A robot on a glass facade steadies itself with sprung arms. Each arm is a parallelogram of two links, and this piece joins the links' ends and holds the foot's stem.

Datum: the lower link pin, in the arm's middle plane. A runs outward along the arm, B to the right seen from outside, C away from the glass.

- Link pins: 4 mm, at C 0 and C 40, in forks 13 mm wide.
- Spring hook: at A −12, C 28, pulling back along the arm with about 70 N.
- Foot stem: 10 mm round, parallel to C, at A 32.9, B 20.7. It has 30 mm of free length, from C −12 to C 18.
- A person must be able to set the foot's height over at least 8 mm, without tools.
- The robot may be lifted by its arms: 170 N at the stem, along C.
- Sun and rain; 400 a year of this hand.

The stem stands 20.7 mm out of the arm's plane and the clamp lies at an angle to it, so a milled piece would need several clampings. Sintered PA12 gives the whole shape in one piece without a tool, which suits 400 a year.

A 12 mm tongue fits the forks with 0.5 mm on each side and has 4.3 mm holes for the pins. A rounded lug with a 2.5 mm hole takes the spring's hook.

The clamp is a bar 18 × 20 mm with a 10.2 mm bore. Being 20 mm high on 30 mm of stem, it leaves 10 mm of adjustment. An M4 wing screw presses on the stem from the side. Its nut drops into a slot from above and can't turn, so the thread is steel and not nylon.

Lifting bends the bar. Even if the whole moment reaches the nut slot, 170 N × 29 mm = 4.9 N m, it makes only about 6 MPa there.

The model, in FreeCAD:

```python
"""Right arm tip, drawn in its place on the robot.

The origin is on the glass at the robot's middle: X runs across the glass, Y up it and Z away from it.
The datum, the lower link pin, is at (348.5, 300.7, 43.8). A is +Y turned 24.5 degrees toward +X, B is +X turned as far toward -Y, and C is +Z.
"""

import math
import FreeCAD as App
import Part
from FreeCAD import Vector

ARM_ROOT = (289, 170)
ARM_ANGLE = 24.5
LINK = 145
LINK_SLOPE = 8
LINK_Z = 64
LINK_GAP = 40
TONGUE = 12
FOOT_X = 381
FOOT_Y = 322
EYE_OUT, EYE_IN = 12, 12  # the spring's eyes from the pivots, along the arm and toward the other link
UP = Vector(0, 0, 1)
EAST = Vector(1, 0, 0)
XY = App.Placement()
YZ = App.Placement(Vector(0, 0, 0), App.Rotation(Vector(1, 1, 1), 120))


def sin(degrees):
    return math.sin(math.radians(degrees))


def cos(degrees):
    return math.cos(math.radians(degrees))


def tan(degrees):
    return math.tan(math.radians(degrees))


def block(x0, x1, y0, y1, z0, z1):
    return Part.makeBox(x1 - x0, y1 - y0, z1 - z0, Vector(x0, y0, z0))


def cylinder(d, at, along, length):
    return Part.makeCylinder(d / 2, length, Vector(*at), along)


def corner(a, b, c, radius):
    """Centre, radius and the two tangent points of the arc that rounds b."""
    u, v = (a - b).normalize(), (c - b).normalize()
    half = math.degrees(u.getAngle(v)) / 2
    reach = radius / tan(half)
    return b + (u + v).normalize() * (radius / sin(half)), radius, b + u * reach, b + v * reach


def outline(points):
    """A face inside the corners (x, y) or (x, y, radius)."""
    spots = [Vector(p[0], p[1], 0) for p in points]
    arcs, ends = [], []
    for k, p in enumerate(points):
        if len(p) > 2 and p[2]:
            centre, radius, start, end = corner(spots[k - 1], spots[k], spots[(k + 1) % len(spots)], p[2])
            middle = centre + (spots[k] - centre).normalize() * radius
            arcs.append(Part.Arc(start, middle, end).toShape())
            ends.append((start, end))
        else:
            arcs.append(None)
            ends.append((spots[k], spots[k]))
    edges = []
    for k, arc in enumerate(arcs):
        if arc:
            edges.append(arc)
        edges.append(Part.LineSegment(ends[k][1], ends[(k + 1) % len(ends)][0]).toShape())
    return Part.Face(Part.Wire(edges))


def oblong(x0, x1, y0, y1, radius=0):
    return outline([(x0, y0, radius), (x1, y0, radius), (x1, y1, radius), (x0, y1, radius)])


def prism(face, z0, z1, plane=XY):
    solid = face.translated(Vector(0, 0, z0)).extrude(Vector(0, 0, z1 - z0))
    return solid.transformed(plane.toMatrix())


ARM = App.Placement(Vector(*ARM_ROOT, 0), App.Rotation(UP, -ARM_ANGLE))
TIP_Y, TIP_DROP = LINK * cos(LINK_SLOPE), LINK * sin(LINK_SLOPE)
TIP_EYE = (TIP_Y - EYE_OUT, LINK_Z + LINK_GAP - TIP_DROP - EYE_IN)
CLAMP_Z, CLAMP_LOW, CLAMP_TOP = 46, 36, 56


def eye(y, z, way, length=10):
    """A lug for the spring's hook."""
    lug = prism(oblong(*sorted((y + way * 3, y - way * length)), z - 3.3, z + 3.3, 2.9), -2, 2, YZ)
    lug = lug.makeFillet(1.5, [e for e in lug.Edges if abs(e.CenterOfMass.x) > 1.9])
    return lug.cut(cylinder(2.5, (-3, y, z), EAST, 6))


low = LINK_Z - TIP_DROP
tongue = prism(outline([
    (TIP_Y - 6, CLAMP_LOW, 4),
    (TIP_Y + 22, CLAMP_LOW),
    (TIP_Y + 22, CLAMP_TOP),
    (TIP_Y + 7, low + LINK_GAP + 7, 5),
    (TIP_Y - 6, low + LINK_GAP + 7, 5),
]), -TONGUE / 2, TONGUE / 2, YZ)
tongue = tongue.fuse(eye(*TIP_EYE, -1)).removeSplitter()
for z in (low, low + LINK_GAP):
    tongue = tongue.cut(cylinder(4.3, (-10, TIP_Y, z), EAST, 20))

foot = prism(outline([
    (FOOT_X - 38, FOOT_Y - 9, 2),
    (FOOT_X + 10, FOOT_Y - 9, 8),
    (FOOT_X + 10, FOOT_Y + 9, 8),
    (FOOT_X - 38, FOOT_Y + 9, 2),
]), CLAMP_LOW, CLAMP_TOP)
tip = tongue.transformed(ARM.toMatrix()).fuse(foot).removeSplitter()
tip = tip.cut(block(FOOT_X - 29, FOOT_X - 9, FOOT_Y - 3, FOOT_Y + 3, CLAMP_Z - 3, CLAMP_TOP + 20))
tip = tip.cut(block(FOOT_X - 29, FOOT_X - 25.6, FOOT_Y - 3.6, FOOT_Y + 3.6, CLAMP_Z - 4.2, CLAMP_TOP + 20))  # the wing screw's nut
tip = tip.cut(cylinder(10.2, (FOOT_X, FOOT_Y, CLAMP_LOW), UP, 30))
tip = tip.cut(cylinder(4.3, (FOOT_X - 38, FOOT_Y, CLAMP_Z), EAST, 35))

result = tip.removeSplitter()
Part.show(result)
```
